Two of these boxes stand side by side on the back of a robot's iron base, one for motor power and one for data. 300 are needed a year.

Sizes in mm, from the centre of the box's seat on the base:
- The base has a flat pad, 166 high, with a 124 window at the centre and four M6 threads at 170 × 90.
- The second box's centre is 264 away, sideways.
- The cables pass into the base through a rubber grommet with a 64 neck, at the centre.
- In the power box, an earth stud with an 11 hexagon is screwed into the base, 80 to the side. It must seat on the base itself.
- A flat lid, made to suit, closes the outer end. It carries gear that takes up 205 × 100.
- Power cables up to 13.5 thick turn between the lid's connector, which reaches 9 inside the rim, and the window. They need 85 of depth.
- Wet chips and knocks from outside.

This is a deep, open box that has to seal against a flat lid. I sand-cast it in A356. Milled from solid it would turn a block of 11 kg into a box of about 2 kg, and its open mouth lets one simple core form the inside.

The outside is 250 × 150 mm, which leaves 14 mm to the next box and stays on the pad. With 6 mm walls the room inside is 238 × 138, enough for the lid's gear. At 112 mm deep, 112 − 9 − 6 = 97 mm remain behind the connector for the cables to turn.

Four 16 mm columns in the corners run from floor to rim and take M5 threads for the lid, 11 mm deep. Only the rim is faced, so that the lid seals.

The floor has the 64 mm hole for the grommet, four 6.6 mm holes for the M6 screws, and a 16 mm hole through which the earth stud seats on the base itself.

The underside stays as cast, and sealant closes its joint with the base's pad. Bare cast faces can leave gaps of some tenths of a millimetre, through which water that runs down the base would reach the holes in the floor, and so the inside of the box. Before either box is screwed down, its underside gets a closed 5 mm bead of silicone sealant, about 6 mm in from the edge and so outside all the holes. No further in: at the middle of the long sides only 75 − 62 = 13 mm of the pad lies between the box's edge and the base's window. The silicone is a neutral-curing one, because the vapour of the acid-curing kind corrodes copper and brass contacts.

CAD program (build123d, mm):

```python
"""Connector box."""

import math
from collections import namedtuple
from build123d import *

CUT = Mode.SUBTRACT
PITCH = {3: 0.5, 4: 0.7, 5: 0.8, 6: 1, 8: 1.25, 10: 1.5, 12: 1.75, 16: 2, 20: 2.5, 24: 3}
CLEARANCE = {3: 3.4, 4: 4.5, 5: 5.5, 6: 6.6, 8: 9, 10: 11, 12: 13.5, 16: 17.5, 20: 22}
HEAD = {3: 5.5, 4: 7, 5: 8.5, 6: 10, 8: 13, 10: 16, 12: 18, 16: 24, 20: 30}
STOCK = 3
LEAD_IN = 0.5
RAMP = (1.1, 3)  # the 20 degree lead-in for an O-ring, wide and deep, to ISO 3601-2


def corners_of(width, height, x=0, y=0):
    return [(x + i * width / 2, y + j * height / 2) for i, j in ((1, 1), (-1, 1), (-1, -1), (1, -1))]


CENTRE = [(0, 0)]
Seat = namedtuple("Seat", "plane d height inner fit ramp", defaults=(STOCK, 0, False, False))
Groove = namedtuple("Groove", "plane bore")
Flat = namedtuple("Flat", "plane width height")
Holes = namedtuple("Holes", "plane points d depth kind fine", defaults=("through", 0))
BLIND_KINDS = ("blind", "dowel", "tapped", "notch")


class Bolts(namedtuple("Bolts", "plane points m length grip")):
    """Socket screws whose heads bear on the plane and clamp a thickness of grip."""

    def clear(self):
        return Holes(self.plane, self.points, CLEARANCE[self.m], self.grip)

    def sunk(self, depth):
        return Holes(self.plane.offset(depth), self.points, math.ceil(HEAD[self.m] * 1.07), depth, "flat")

    def tapped(self, through=0):
        depth = through or math.ceil(self.length - self.grip + 2 * PITCH[self.m])
        return Holes(self.plane.offset(-self.grip), self.points, self.m, depth, "tapped through" if through else "tapped")


Circlip = namedtuple("Circlip", "kind groove thickness slot rim")
CIRCLIPS = {15: Circlip("DIN 471", 14.3, 1, 1.1, 2.2), 25: Circlip("DIN 471", 23.9, 1.2, 1.3, 3), 30: Circlip("DIN 471", 28.6, 1.5, 1.6, 3.5),
            47: Circlip("DIN 472", 49.5, 1.75, 1.85, -4.4), 55: Circlip("DIN 472", 58, 2, 2.15, -5), 68: Circlip("DIN 472", 71, 2.5, 2.65, -6.1),
            "H15": Circlip("crescent", 13.2, 1, 1.1, 2.4)}
NOTCH_D = 5
BOX_SIZE = (250, 150)
BOX_DEPTH = 112
BOX_WALL = 6
LID = 3
BOX_BOLTS = Bolts(Plane.XY.offset(BOX_WALL), corners_of(170, 90), 6, 16, BOX_WALL)
LID_BOLTS = Bolts(Plane.XY.offset(BOX_DEPTH + LID), corners_of(228, 128), 5, 12, LID)
BOX_GROMMET_D = 64
EARTH_X = 80


def outline(corners):
    """A sketch through corners (x, y) or (x, y, radius)."""
    with BuildSketch() as sketch:
        Polygon(*[corner[:2] for corner in corners], align=None)
        for x, y, *radius in corners:
            if radius:
                fillet(sketch.vertices().sort_by_distance((x, y, 0))[0], radius[0])
    return sketch.sketch


def rounded(width, height, radius, x=0, y=0):
    return [(u, v, radius) for u, v in corners_of(width, height, x, y)]


def prism(corners, z0, z1, plane=Plane.XY, mode=Mode.ADD):
    extrude(plane.offset(z0) * outline(corners), z1 - z0, dir=plane.z_dir, mode=mode)


def turn(profile, plane=Plane.XY, mode=Mode.ADD, start=0, arc=360):
    """A profile of (radius, height), revolved about the plane's normal."""
    section = plane.location * Rot(0, 0, start) * Plane.XZ.location * outline(profile)
    revolve(section, Axis(plane.origin, plane.z_dir), arc, mode=mode)


def band(r0, r1, z0, z1):
    return [(r0, z0), (r1, z0), (r1, z1), (r0, z1)]


def discs(d, z0, z1, plane=Plane.XY, points=CENTRE, mode=Mode.ADD):
    with Locations(*[plane.location * Pos(x, y, (z0 + z1) / 2) for x, y in points]):
        Cylinder(d / 2, abs(z1 - z0), mode=mode)


def pitch_of(holes):
    return holes.fine or PITCH[holes.d]


def drill_depth(holes):
    """How deep a blind hole is drilled, to the shoulder of the point."""
    return holes.depth + (2.5 * pitch_of(holes) if holes.kind == "tapped" else 1)


def drill_size(holes):
    if holes.kind.startswith("tapped"):
        return round(holes.d - pitch_of(holes) + 0.01, 1)
    return round(holes.d, 1) - (0.15 if holes.kind in ("reamed", "dowel") else 0)


def hole_profile(holes):
    r, core, deep = holes.d / 2, drill_size(holes) / 2, drill_depth(holes)
    if holes.kind not in BLIND_KINDS:
        return band(0, r, -holes.depth, 0)
    point = core * math.tan(math.radians(31 if holes.kind == "blind" or holes.kind == "dowel" and holes.d > 14 else 20))
    wall = [(core, -deep), (core, -holes.depth), (r, -holes.depth)] if holes.kind == "tapped" else [(r, -deep)]
    mouth = [(r, r - NOTCH_D / 2), (NOTCH_D / 2, 0)] if holes.kind == "notch" else [(r, 0)]
    return [(0, -deep - point), *wall, *mouth, (0, 0)]


def cutters(cut):
    """The solids that a seat, groove, flat or set of holes takes away."""
    with BuildPart() as tool:
        if isinstance(cut, Flat):
            prism(corners_of(cut.width + 1, cut.height + 1), 0, 4 * STOCK)
        elif isinstance(cut, Seat):
            r, top, (wide, deep) = cut.d / 2, cut.height, RAMP if cut.ramp else (LEAD_IN, LEAD_IN)
            turn([(0, 0), (r, 0), *([(r, top - deep), (r + wide, top)] if cut.fit else [(r, top)]), (0, top)])
        elif isinstance(cut, Groove):
            discs(CIRCLIPS[cut.bore].groove, 0, CIRCLIPS[cut.bore].slot)
        else:
            turn(hole_profile(cut))
    return [cut.plane.location * Pos(x, y) * tool.part.solid() for x, y in getattr(cut, "points", CENTRE)]


def machine(*cuts):
    if cuts:
        add([solid for cut in cuts for solid in cutters(cut)], mode=CUT)


def machined(casting, *cuts):
    with BuildPart() as piece:
        add(casting)
        machine(*cuts)
    return piece.part


def cast_connector_box():
    with BuildPart() as box:
        prism(rounded(*BOX_SIZE, 10), 0, BOX_DEPTH + STOCK)
        prism(rounded(BOX_SIZE[0] - 2 * BOX_WALL, BOX_SIZE[1] - 2 * BOX_WALL, 6), BOX_WALL, BOX_DEPTH + STOCK, mode=CUT)
        discs(16, BOX_WALL, BOX_DEPTH + STOCK, points=LID_BOLTS.points)
        discs(BOX_GROMMET_D, 0, BOX_WALL, mode=CUT)
        discs(16, 0, BOX_WALL, points=[(EARTH_X, 0)], mode=CUT)
    return box.part


BOX_CUTS = [Flat(Plane.XY.offset(BOX_DEPTH), *BOX_SIZE), LID_BOLTS.tapped()]  # the underside stays as cast, and lies on a bead of silicone

result = machined(cast_connector_box(), *BOX_CUTS, BOX_BOLTS.clear())
```
